- Job: the rear length of a welding cart's chassis, between the road wheels and a sheet-metal tower.
- Datum: x rearward from its front edge, y from the cart's centreline, z from the floor.
- In front it meets a channel 800 mm wide outside, top at z = 215, side skirts down to z = 121.
- Fixed wheels, 160 mm in diameter and 66 mm wide, turn about x = 166, z = 80, centred at y = ±387.5.
- Axle brackets, 120 mm long and 10 mm thick, push up from below at x = 166, y = ±347, with 1.4 kN each.
- The tower's 3 mm walls stand on top, outer faces at y = −380 and y = 370. Its rear wall's outer face is at x = 239.
- Indoors, weld spatter. 60 a year.

The deck continues the front channel, so its section is the same: 800 mm wide, with skirts folded down on both sides. One flat blank of S235, cut by laser and bent twice, gives this without tooling.

The thickness follows from the brackets. The near one pushes up 31.5 mm inside the tower's wall: 1354 N × 31.5 mm = 43 N·m over 120 mm of sheet. At 4 mm that is 133 MPa. At 3 mm it would be 237 MPa, which is the steel's yield.

The wheels run under the skirts, so these can't stay at z = 121. From x = 40 to 88 their lower edge climbs to z = 166 and stays there to the rear, 6 mm above the tyres. The deck is 254 mm long and ends 8 mm behind the wheels and 15 mm behind the tower, so neither stands out at the rear. The inside bend radius equals the sheet's thickness.

The part in build123d (millimetres):

```python
"""Rear deck. Here x runs from the cart's own origin: the deck's front edge, the brief's x = 0, lies at x = 616."""

from build123d import *

DECK_T = 4
CART_FRONT = -22
DECK_SEAM = 616
CART_REAR = 870
DECK_HALF = 400
DECK_Z = 215
SKIRT_HIGH = 166
SKIRT_LOW = 121
SKIRT_STEPS = (176, 236, 656, 704)


def prism(plane, corners, span, radius=0, mode=Mode.ADD):
    """Extrudes a polygon between two offsets of a plane."""
    with BuildSketch(plane.offset(span[0])) as sketch:
        with BuildLine():
            Polyline(*corners, close=True)
        make_face()
        if radius:
            fillet(sketch.vertices(), radius)
    extrude(sketch.sketch, span[1] - span[0], dir=plane.z_dir, mode=mode)


def folded(plane, line, t, span):
    """Sheet of thickness t on the left of a line, bent with an inside radius of t, between two offsets of a plane."""
    line = [Vector(p) for p in line]
    runs = [(b - a).normalized() for a, b in zip(line, line[1:])]
    lefts = [Vector(-d.Y, d.X) for d in runs]
    back = [p + (m + n) * (t / (1 + m.dot(n))) for p, m, n in zip(line, [lefts[0], *lefts], [*lefts, lefts[-1]])]
    with BuildSketch(plane.offset(span[0])) as sketch:
        with BuildLine():
            Polyline(*line, *back[::-1], close=True)
        make_face()
        for k in range(1, len(line) - 1):
            radii = (2 * t, t) if runs[k - 1].cross(runs[k]).Z > 0 else (t, 2 * t)
            for corner, radius in zip((line[k], back[k]), radii):
                fillet(sketch.vertices().sort_by_distance(corner)[0], radius)
    extrude(sketch.sketch, span[1] - span[0], dir=plane.z_dir)


def deck_tray(span):
    """A length of the chassis: a channel whose skirts rise over the wheels."""
    a, b, c, d = SKIRT_STEPS
    folded(Plane.YZ, [(DECK_HALF, SKIRT_LOW), (DECK_HALF, DECK_Z), (-DECK_HALF, DECK_Z), (-DECK_HALF, SKIRT_LOW)], DECK_T, span)
    for arch in ([(CART_FRONT, SKIRT_LOW), (b, SKIRT_LOW), (a, SKIRT_HIGH), (CART_FRONT, SKIRT_HIGH)], [(c, SKIRT_LOW), (CART_REAR, SKIRT_LOW), (CART_REAR, SKIRT_HIGH), (d, SKIRT_HIGH)]):
        prism(Plane.XZ, arch, (-DECK_HALF, DECK_HALF), mode=Mode.SUBTRACT)


with BuildPart() as deck:
    deck_tray((DECK_SEAM, CART_REAR))

result = deck.part
```
